End play of a dividing head's worm shaft shows up directly as indexing error, 59 arc seconds for each 0.01 mm, and this nut sets it. It runs on the shaft's M14 × 1 thread in a 10 mm gap between the iron sleeve's flat end, which has a 14 mm bore, and the worm, in a free space 24.5 mm across, and takes 860 N of thrust against the sleeve while it turns with the shaft. The setting is made on the bench and must then stay put in oil, without damage to the thread, on 400 heads a year.

With a 1 mm pitch, 0.01 mm of play is only 3.6° of turn, so the nut must lock without creeping.

A brass-tipped M4 screw through the side does that. The wall is (24 - 14)/2 = 5 mm, so a 5 mm screw ends flush and the soft tip spares the thread. Opposite it, a 3 mm hole takes a tommy bar to hold the nut while the screw is tightened.

The nut is C45, 24 mm across and 8 mm long, which leaves 2 mm to the worm. Its thrust face and thread are cut in one chucking. A face out of square would bear on its high spot alone, and the play would grow as that wore; with the sleeve's end out of square too, the play would also change within each turn.

Inside its broken edges the face bears from 15 to 23 mm diameter, 239 mm², at 860/239 = 3.6 MPa.

CAD program (CadQuery, mm):

```python
"""Worm nut."""

from math import radians, tan
import cadquery as cq

WORM_NUT_D = 24
WORM_NUT_L = 8
TIP_SCREW_D = 4
TOMMY_D = 3
TOMMY_DEEP = 3
SHAFT_D = 14
EDGE = 0.5


def drilled(d, depth, point=118):
    """A blind hole with its drill point, down from z = 0."""
    return (
        cq.Workplane("XZ")
        .polyline([(0, 1), (d / 2, 1), (d / 2, -depth), (0, -depth - d / 2 / tan(radians(point / 2)))])
        .close()
        .revolve(360, (0, 0), (0, 1))
    )


TIP_SCREW_HOLE = cq.Workplane("XZ", origin=(0, 0, WORM_NUT_L / 2)).circle(TIP_SCREW_D / 2).extrude(-WORM_NUT_D / 2)
TOMMY_HOLE = (
    drilled(TOMMY_D, TOMMY_DEEP)
    .rotate((0, 0, 0), (1, 0, 0), 90)
    .translate((0, -WORM_NUT_D / 2, WORM_NUT_L / 2))
)

nut = (
    cq.Workplane("XY")
    .circle(WORM_NUT_D / 2)
    .circle(SHAFT_D / 2)
    .extrude(WORM_NUT_L)
    .faces("|Z")
    .edges()
    .chamfer(EDGE)
    .cut(TIP_SCREW_HOLE)
    .cut(TOMMY_HOLE)
)

result = nut
```
